This is a small part on a toy for children under three, so a 90 N pull must not free it. It is the black tip of a rabbit's nose, and it also clamps the muzzle to the face.

Datum: the floor of the muzzle's round pocket, on its axis. The pocket is 10.8 mm across. Its floor is 1.4 mm thick and has a 5.3 mm hole. The face's wall lies 11 mm behind the datum. A 2.2 × 8 tapping screw comes forward through this 1.6 mm wall, on the same axis. When the screw is tight, the muzzle must be clamped, not loose. We need 200,000 a year.

I make cap and stem as one ABS injection moulding, so that the screw holds the visible part directly.

The cap is 10.6 mm across, 7 mm long and rounded by 4.6 mm at the front. The stem is 4.6 mm across at its rear end and passes the muzzle's hole. It is 10.7 mm long behind the datum. That leaves 0.3 mm before the face's wall, so that the screw's pull goes into the muzzle's floor and not into the stem's end. A gap of 0.1 mm would be too small: stem and muzzle are separate mouldings, and at ±0.1 mm on each length the stem could reach the wall 0.1 mm too soon and leave the muzzle loose. With 0.3 mm, at least 0.1 mm always remains.

Past the wall and the screw's tapered tip, some 4 mm of full thread hold in the 1.7 mm pilot. At 90 N the plastic round the thread sees 90/(π × 2.2 × 4) = 3.3 MPa.

Round the stem the cap is hollowed 4 mm deep, with a 1.2 mm wall, so that the thick front does not sink.

The model, in FreeCAD:

```python
"""Nose. Nose cap on a screw boss that reaches back through the muzzle."""

import math
import FreeCAD as App
import Part
from FreeCAD import Vector

DRAFT = 0.6
PILOT = 1.7
BOSS = 4.8
MUZZLE_X = -77
NOSE_D = 10.6
NOSE_X = -88
NOSE_TIP = -95
Z = Vector(0, 0, 1)


def post(at, way, d, length, draft=DRAFT):
    """A drafted boss or cored hole that is d across at its start, and grows along way."""
    return Part.makeCone(d / 2, d / 2 + length * math.tan(math.radians(draft)), length, Vector(*at), way)


def pilot(at, way, depth):
    """A cored pilot hole for a tapping screw, with its lead-in."""
    return post(at, way, PILOT, depth, -DRAFT).fuse(post(at, way, PILOT + 0.5, 0.4, -45))


def round_end(shape, z, radius):
    """Fillets the edge around the flat end at height z."""
    return shape.makeFillet(radius, [e for e in shape.Edges if abs(e.CenterOfMass.z - z) < 0.01])


high, stem = NOSE_X - NOSE_TIP, MUZZLE_X - NOSE_X - 0.3  # the stem stays clear of the face's wall, so that the muzzle is clamped
nose = round_end(post((0, 0, 0), Z, NOSE_D, high, -DRAFT), high, 4.6)
hollow = round_end(post((0, 0, 0), Z, NOSE_D - 2.4, high - 3, -2 * DRAFT), high - 3, 1)
nose = nose.cut(hollow)
nose = nose.fuse(post((0, 0, -stem), Z, BOSS - 0.2, stem + high - 2)).removeSplitter()
nose = nose.cut(pilot((0, 0, -stem), Z, stem + high - 2)).removeSplitter()

result = nose
Part.show(result)
```
